Each foot of a small toy robot rests on two driven wheels at the back and one free roller under the toe. Please design the roller.

The datum is the roller's axis at mid-width. A fixed 2 mm steel pin runs along the axis, 7 mm above the floor. The foot holds it by two round posts, 4.4 mm across, whose ends stand 5.4 mm either side of the middle. The roller shows through a window in the sole that reaches 6.2 mm either side.

Worst load is 2.4 N, when the toy leans on one foot at the end of a stride. It travels at 0.12 m/s on hard floors, in house dust and with no oil, and it should run quietly without marking the floor. We need 200,000 a year.

An axis 7 mm above the floor makes the roller 14 mm across. At 0.12 m/s it turns at about 165 rpm, dry on steel, which suits acetal. The load is slight: 2.4 N over 2 x 10.4 mm of bore is about 0.12 MPa.

A solid roller would sink and warp, so the section is a rim, a thin web and a hub. The web is 1.4 mm thick and the rim about the same, so they cool together.

The hub is 10.4 mm long and runs between the posts with 0.2 mm at each end. The rim is 11 mm wide, so the hub lies just inside it. Rubbing therefore stays at the small radius of the hub, and the rim keeps 0.7 mm from the window's sides. The tread's ends are eased, so that no sharp edge meets the floor.

It is injection moulded and drawn along the bore. The bore opens from 2.1 to 2.3 mm for draft.

The part in OpenSCAD (millimetres):

```openscad
// Roller.

$fn = 96;

CORNER_R = 0.6;
BOSS_DRAFT = 0.6;
SNUG = 0.1;
SHAFT_D = 2;
ROLLER_D = 14;
ROLLER_W = 12;
ROLLER_HUB_L = 10.4;

eps = 0.01;

r = ROLLER_D / 2;
half = ROLLER_W / 2;
end = ROLLER_HUB_L / 2;

// The upper half of the section, as (radius, z), from the rim to the axis.
upper = [
    [r, 0],
    [r - 0.15, half - 1],
    [r - 0.5, half - 0.5],
    [r - 1.3, half - 0.5],
    [r - 1.4, 0.7],
    [2.25, 0.7],
    [2.15, end],
    [0, end]
];
lower = [for (i = [len(upper) - 1 : -1 : 1]) [upper[i][0], -upper[i][1]]];

// The shaft hole narrows upward by its draft.
function bore_r(z) = (SHAFT_D + SNUG) / 2 + (end - z) * tan(BOSS_DRAFT);

module section() {
    difference() {
        // Round the inner corners where the web meets the rim and the hub.
        offset(r = -CORNER_R) offset(delta = CORNER_R)
            polygon(concat(upper, lower));
        polygon([
            [-1, -end - eps],
            [bore_r(-end - eps), -end - eps],
            [bore_r(end + eps), end + eps],
            [-1, end + eps]
        ]);
    }
}

rotate_extrude() section();
```
